This part holds one motor and one rotor's bearings at 9.75 ±0.1 mm centres, in water at times. 400,000 a year. Datum: the arm's inner floor on the rotor axis; up and outboard positive, in mm.

- Bushes: 4 across, 2 long, at 1.1 to 3.1 and 12.9 to 14.9.
- Motor: 7 x 16, inboard, face at 2.9, shaft down with a 3.4 pinion fitted. Two 0.8 leads run down its inboard side. It needs air.
- Gear: 17.2 across, rim up to 0.3.
- Arm: four ribs on a 19.56 circle at ±55° and ±125° from outboard; a 0.8 key outboard, reaching in to radius 9.15; a 3 boss at 11.2 outboard; two 3 pillars, 2.1 high, 11.4 inboard and 3.5 to each side.
- Cover: presses down at 7.7, on a ring 6.65 to 7.4 across, whose bore narrows to 5.75 round the bearings from 8.15 up; leaves 9.2 round the motor.

Loads: 0.32 N lift, 1.5 N between the teeth.

Centres good to 0.1 mm in water decide this part: both seats belong in one moulding, of a plastic that hardly swells. Acetal does that.

The base is a shallow cup, 19.6 mm across, over the gear. It presses between the arm's ribs, and a notch on the key sets its angle. Four windows and gaps in the skirt let water out.

The bearing tower has a 3.92 mm seat at each end for the 4 mm bushes, each with a shoulder behind it. Seats may vary by 0.06 mm either way and still grip. The motor drops into a 10 mm sleeve, where six crush ribs hold it 0.08 mm tight; a plain bore would need a far closer tolerance. The pinion passes through a 4 mm hole below.

Slots in the sleeve's upper part bare the can to the air, and the inboard one holds the leads. A web ties sleeve to tower, and three gussets brace the tower. Their tops at 7.7 take the cover's clamping.

The part in CadQuery (millimetres):

```python
"""Motor holder."""

import cadquery as cq
from math import degrees, radians, tan

SEAM = 42  # height of the joint between arm and cover, above the ground
WALL = 0.7
DRAFT = 1
ARM_DEPTH = 5.4
POD_UNDERSIDE = SEAM - ARM_DEPTH
POD_FLOOR = POD_UNDERSIDE + WALL
BOSS_D = 3
MODULE = 0.3
PINION_TEETH = 9
GEAR_TEETH = 56
CENTRES = MODULE * (PINION_TEETH + GEAR_TEETH) / 2
GEAR_Z = 35.4
GEAR_HUB_L = 2.8
MOTOR_D = 7
MOTOR_Z = 40.2  # its front face
BUSH_D = 4
BUSH_L = 2
BUSH_SPAN = 11.8
BUSH_GRIP = 0.08
END_PLAY = 0.2  # at each end
BUSH_Z = GEAR_Z + GEAR_HUB_L + END_PLAY
HOLDER_R, HOLDER_PLATE, HOLDER_WALL, HOLDER_TOP = 9.8, 0.8, 0.8, 45
POD_KEY_PLAY = 0.05
HOLDER_RIB_ANGLES, HOLDER_WINDOW_ANGLES, HOLDER_WINDOW_R, HOLDER_WINDOW_D = (-90, 0, 90), (45, 125), 6, 5
SKIRT_GAPS = [(28, 4), (90, 7)]  # angle and width of the gaps by which a holder's skirt drains
CRUSH_RIBS, CRUSH_RIB_W, CRUSH_RIB_L, CRUSH_GRIP = 6, 0.6, 8.5, 0.08
TOWER_D, TOWER_BORE, SLEEVE_D, SLEEVE_L, PINION_PASS = 5.5, 3.5, 9.1, 10, 4
SLEEVE_SLOT_ANGLES, SLEEVE_SLOT_W, SLEEVE_SLOT_Z = (-120, -60, 0, 60, 120), 2.2, 46  # they bare the can to the cooling air
PINION_ROOM_R = 2.15
COLLAR_D = 7.4
TOWER_LEAD = 0.25
GUARD_SCREW_U = 11.2
LEAD_D = 0.8
COMB_SLOT = LEAD_D - 0.05


def post(d, start, end, draft=0.6):
    """A round post or core pin along z: d across at start, drafted toward end."""
    length, foot, way = abs(end - start), cq.Vector(0, 0, start), cq.Vector(0, 0, 1 if end > start else -1)
    if draft:
        solid = cq.Solid.makeCone(d / 2, d / 2 - length * tan(radians(draft)), length, foot, way)
    else:
        solid = cq.Solid.makeCylinder(d / 2, length, foot, way)
    return cq.Workplane(obj=solid)


def notch(width, length, height, lean):
    """A slot along x that opens upward from z = 0, each side leaning out by that angle."""
    top = width / 2 + height * tan(radians(lean))
    return cq.Workplane("YZ").polyline([(-width / 2, 0), (width / 2, 0), (top, height), (-top, height)]).close().extrude(length)


def rib(profile, root, height):
    """A drafted rib along x, standing on z = 0: profile is its side view, root its thickness at the foot."""
    top = root / 2 - height * tan(radians(0.6))
    wedge = (
        cq.Workplane("YZ", origin=(-100, 0, 0))
        .polyline([(-root / 2, 0), (root / 2, 0), (top, height), (-top, height)])
        .close()
        .extrude(200)
    )
    return wedge.intersect(cq.Workplane("XZ").polyline(profile).close().extrude(root, both=True))


def gear_seat(r, pinion_r, height):
    """The room round a main gear and its pinion."""
    pinion_room = cq.Workplane("XY").center(-CENTRES + 1, 0).slot2D(2 + 2 * pinion_r, 2 * pinion_r).extrude(height)
    return cq.Workplane("XY").circle(r).extrude(height).union(pinion_room)


def turned(body, angle):
    """The body turned about the z axis."""
    return body.rotate((0, 0, 0), (0, 0, 1), angle)


plate_top, top = MOTOR_Z - POD_FLOOR, HOLDER_TOP - POD_FLOOR
tower_foot, tower_top = BUSH_Z + 0.1 - POD_FLOOR, BUSH_Z + BUSH_SPAN + BUSH_L - 0.1 - POD_FLOOR

# a shallow cup over the main gear, notched for the arm's boss and for its key
holder = cq.Workplane("XY").circle(HOLDER_R).extrude(plate_top).faces("<Z").edges().chamfer(0.2)
holder = holder.cut(gear_seat(HOLDER_R - HOLDER_WALL, PINION_ROOM_R, plate_top - HOLDER_PLATE))
for a, w in SKIRT_GAPS:
    gap = notch(w, 3, plate_top, DRAFT).rotate((0, 0, 0), (1, 0, 0), 180).translate((HOLDER_R - 2, 0, plate_top - HOLDER_PLATE))
    for side in (-1, 1):
        holder = holder.cut(turned(gap, side * a))
holder = holder.cut(cq.Workplane("XY").center(GUARD_SCREW_U, 0).circle(BOSS_D / 2 + 0.25).extrude(top, both=True))
holder = holder.cut(
    notch(WALL + 2 * POD_KEY_PLAY, 2, plate_top, DRAFT)
    .rotate((0, 0, 0), (1, 0, 0), 180)
    .translate((HOLDER_R - HOLDER_WALL - 0.1, 0, plate_top))
)
window = cq.Workplane("XY").center(HOLDER_WINDOW_R, 0).circle(HOLDER_WINDOW_D / 2).extrude(top, both=True)
for a in HOLDER_WINDOW_ANGLES:
    for side in (-1, 1):
        holder = holder.cut(turned(window, side * a))

# bearing tower and motor sleeve, tied by a web and three gussets
holder = holder.union(post(TOWER_D + 0.2, tower_foot, tower_top).faces(">Z").edges().chamfer(TOWER_LEAD))
holder = holder.union(post(SLEEVE_D, plate_top - HOLDER_PLATE, plate_top + SLEEVE_L).translate((-CENTRES, 0, 0)))
high = top - plate_top
web = rib([(0, 0), (0, high), (-CENTRES, high), (-CENTRES, 0)], HOLDER_WALL, high)
holder = holder.union(web.translate((0, 0, plate_top)))
gusset = rib([(0, 0), (HOLDER_R - 1.5, 0), (COLLAR_D / 2 + 0.3, high), (0, high)], HOLDER_WALL, high).translate((0, 0, plate_top))
for angle in HOLDER_RIB_ANGLES:
    holder = holder.union(turned(gusset, angle))

# seats, each with a lead-in and a shoulder
seat, motor_seat = BUSH_D - BUSH_GRIP, MOTOR_D - CRUSH_GRIP
holder = holder.cut(post(TOWER_BORE, tower_top, tower_foot))
for mouth, way in ((tower_foot, 1), (tower_top, -1)):
    holder = holder.cut(post(seat, mouth, mouth + way * (BUSH_L - 0.1), 0))
    holder = holder.cut(post(seat + 0.3, mouth, mouth + way * 0.3, 30))
holder = holder.cut(post(MOTOR_D + 0.26, plate_top + SLEEVE_L, plate_top).translate((-CENTRES, 0, 0)))
holder = holder.cut(post(PINION_PASS, plate_top, plate_top - HOLDER_PLATE, 0).translate((-CENTRES, 0, 0)))

# crush ribs grip the motor's can
crush_rib = (
    cq.Workplane("XZ", origin=(0, 0, plate_top))
    .polyline([(motor_seat / 2, 0), (MOTOR_D / 2 + 0.3, 0), (MOTOR_D / 2 + 0.3, CRUSH_RIB_L + 1.5), (motor_seat / 2, CRUSH_RIB_L)])
    .close()
    .revolve(degrees(2 * CRUSH_RIB_W / MOTOR_D), (0, 0, 0), (0, 1, 0))
)
for k in range(CRUSH_RIBS):
    holder = holder.union(turned(crush_rib, 360 * (k + 0.5) / CRUSH_RIBS).translate((-CENTRES, 0, 0)))

# slots between the ribs; the inboard one pinches the motor's two leads against the can
slots = [(a, SLEEVE_SLOT_W) for a in SLEEVE_SLOT_ANGLES] + [(180, 2 * COMB_SLOT - 0.05)]
for a, w in slots:
    slot = notch(w, 2.5, SLEEVE_L, 0.6).translate((MOTOR_D / 2 - 1, 0, 0))
    holder = holder.cut(turned(slot, a).translate((-CENTRES, 0, SLEEVE_SLOT_Z - POD_FLOOR)))

result = holder
```
